The stationary iron of a four-pole spindle motor carries an alternating field of 50 to 400 Hz, 0.85 T at its peak in the air gap and 9.8 mWb per pole, round a rotor 139.1 mm in diameter and 165 mm long with a 0.45 mm gap. It stands between two end frames 185 mm apart, each with a 228 mm spigot 5 mm long, and carries eight steel bars of 30 x 20 mm along its full length, their outer faces 127 mm from the axis and their middles 62 mm off the centre planes. Two of the bars take M12 lifting eyebolts, whose tips pass through them and end 104 mm from the axis. The winding needs 36 slots with 78.5 mm² of bare copper in each; cooling air flows along the four corners, inside duct walls 155.7 mm from the axis, and 3,000 cores are needed a year.

At 400 Hz solid iron would overheat, so I stack 0.35 mm M270-35A sheet. That is 529 sheets a core and 1.6 million a year, which settles stamping.

The gap puts the bore at 140 mm, where the slot pitch is 12.2 mm. Parallel teeth of 6 mm then see 0.85 x 12.2 / 6 = 1.7 T, near the useful limit. The slots come to about 201 mm², so bare copper fills 0.39 of them and leaves room for insulation. Behind the slots lie 26 mm of iron, falling to 20 mm under the bars: half a pole's flux makes 4.9 mWb / (20.4 x 165 mm) = 1.5 T there.

Five fins of 2.5 mm stand in each corner and reach 153 mm, 2.7 mm short of the duct wall. The last 10 mm at each end have no teeth and are ground to 228 mm, so the core itself centres both end frames.

The model, in build123d:

```python
"""Stator core."""

from math import cos, pi, sin, tan
from build123d import *

HALF = 129
STATOR_L = 185
LUG = 62
REGISTER_D = 228
CORE_R, BORE_R, END_PACKET = 122, 70, 10
SLOTS, TOOTH_W, SLOT_MOUTH, SLOT_TOP, SLOT_ROUND = 36, 6, 3.2, 71, 91
FINS, FIN_PITCH, FIN_T, FIN_R = 5, 7, 2.5, 153
BAND_W, CHEEK_W, CHEEK_R = 40, 9, 124.5
BAR_W = 30
BAR_T = 20
BAR_PLAY = 0.3
SHEET = 2
BAR_R = HALF - SHEET
SLOT_LEAN = pi / SLOTS  # the teeth have parallel sides
SLOT_R = SLOT_ROUND * sin(SLOT_LEAN) - TOOTH_W / 2


def slot_half(inset, x):
    """Half a slot's width at the radius x."""
    return x * tan(SLOT_LEAN) - (TOOTH_W / 2 + inset) / cos(SLOT_LEAN)


def slot(inset, start):
    """A slot's section along X, from the radius start outward."""
    r = SLOT_R - inset
    x, y = SLOT_ROUND - r * sin(SLOT_LEAN), r * cos(SLOT_LEAN)
    narrow = slot_half(inset, start)
    with BuildSketch() as section:
        with BuildLine():
            Polyline((x, y), (start, narrow), (start, -narrow), (x, -y))
            ThreePointArc((x, -y), (SLOT_ROUND + r, 0), (x, y))
        make_face()
    return section.sketch


stock = 0

seat = BAR_R - BAR_T
with BuildPart() as part:
    with BuildSketch(Plane.XY.offset(-stock)):
        Circle(CORE_R)
        with PolarLocations(0, 4):
            Rectangle(CORE_R, BAND_W, align=(Align.MIN, Align.CENTER))
            with GridLocations(0, 2 * LUG, 1, 2):
                Rectangle(seat + 2, BAR_W + 6, align=(Align.MIN, Align.CENTER))
            with GridLocations(0, 2 * LUG - BAR_W - CHEEK_W, 1, 2):
                Rectangle(CHEEK_R, CHEEK_W, align=(Align.MIN, Align.CENTER))
        with PolarLocations(0, 4, 45), GridLocations(0, FIN_PITCH, 1, FINS):
            Rectangle(FIN_R, FIN_T, align=(Align.MIN, Align.CENTER))
        with PolarLocations(seat, 4), GridLocations(0, 2 * LUG, 1, 2):
            Rectangle(BAR_T, BAR_W + BAR_PLAY, align=(Align.MIN, Align.CENTER), mode=Mode.SUBTRACT)
            Rectangle(9, 14, mode=Mode.SUBTRACT)  # clears the eyebolts' tips
        Circle(BORE_R - stock, mode=Mode.SUBTRACT)
        with PolarLocations(0, SLOTS):
            add(slot(0, SLOT_TOP), mode=Mode.SUBTRACT)
        with PolarLocations(SLOT_TOP, SLOTS):
            Rectangle(4, SLOT_MOUTH, mode=Mode.SUBTRACT)
    extrude(amount=STATOR_L + 2 * stock)
    with Locations((0, 0, 0), (0, 0, STATOR_L)):  # the end packets are the brackets' registers
        Cylinder(REGISTER_D / 2 - stock, 2 * END_PACKET, mode=Mode.SUBTRACT)

result = part.part
```
